Wires cross a robot's joint through the hollow middle of its drive. This part shields them from the fast rotor, and also carries the slow output angle to a sensor at the rear. Distances run rearward from the output flange's rear face.

- Flange: Ø20 hole from −6 to 0, for bonding.
- Rotor: bore Ø22 from 0.8 to 82.5, at up to 3,030 rpm.
- Steadying bearing: bore 20, from 83 to 87. Its inner ring must slide at least 0.5 each way, so that it never loads the rotor.
- Sensor ring: bore 20, from 87.5, bonded; its inner lip must stop at 89.5.
- A plastic bush with a Ø17.1 shank, 5 long, is pressed into each mouth.
- Made 9,000 times a year.

Only 22 mm is free inside the rotor, and the bushes fix the bore at 17. That leaves a thin tube with light loads, so it is turned from drawn 6061 tube.

The foot is Ø19.94, which leaves 0.06 mm on the diameter for adhesive. Behind it the tube steps up to Ø20.7. This step stops on the flange's face and so sets the tube's position along the axis. The thicker waist still clears the rotor by 0.65 mm all round.

At 82 mm the tube steps down to a journal of Ø19.98, on which the bearing's inner ring can slide. It has 1.0 mm free ahead, up to the step, and 0.5 mm behind, up to the sensor ring. The tube ends at 89.5 mm, where the sensor ring's lip stops on it. Fitting that ring therefore puts no force through the bearing's balls. The whole tube is 95.5 mm long.

The model, in CadQuery:

```python
"""Large cable tube. The output flange's rear face lies at z = 8.5, and z runs rearward."""

import cadquery as cq

BEARING_PLAY = 0.02  # of the journal, on the diameter: the bearing's inner ring slides on it, the sensor ring is bonded
BEARING_FLOAT = 0.5  # least free travel of the tube bearing's inner ring, each way
BOND = 0.06  # room for adhesive, on the diameter
EDGE = 0.3
LONG_POST = 8
RING_LIP = 0.5  # of the output code ring, which stops on the cable tube's end

spline_z, spline_t, race_t, hat_t = 8.5, 10, 20, 3
plate_t = 3.5
stator = (85, 63, 13, 24, 2.2)  # outside, inside, stack, over the windings, bare rim
bearing = ("6806", 30, 42, 7)  # name, bore, outside, width
tube_bore = 17
tube_bearing = ("6704", 20, 27, 4)
brake = (76, 37, 12)  # outside, bore, length

race_z = spline_z + spline_t + 1
hat_z = race_z + race_t
case_z = hat_z + hat_t
room_z = case_z + plate_t
wall_z = room_z + stator[3] + 2
brake_z = wall_z + bearing[3] + 1
brake_end = brake_z + brake[2]
reader_z = brake_end + LONG_POST
ring_z = reader_z - 1.5
tube_end = ring_z - RING_LIP
shaft_end = brake_end - 1
steady_z = shaft_end + BEARING_FLOAT
tube_z = spline_z - 6


def cable_tube_outline():
    """Its bearing only steadies it: the inner ring slides on the journal, so that the rotor's rear bearing alone locates the rotor."""
    bore, seat, relief = tube_bore / 2, tube_bearing[1] / 2, steady_z - 2 * BEARING_FLOAT
    waist, foot, journal = seat + 0.35, seat - BOND / 2, seat - BEARING_PLAY / 2
    return [(bore, tube_z), (foot, tube_z), (foot, spline_z), (waist, spline_z), (waist, relief),
            (journal, relief), (journal, tube_end), (bore, tube_end)]


result = (
    cq.Workplane("XZ")
    .polyline(cable_tube_outline())
    .close()
    .revolve(360, (0, 0, 0), (0, 1, 0))
    .faces("<Z or >Z")
    .edges()
    .chamfer(EDGE)
)
```
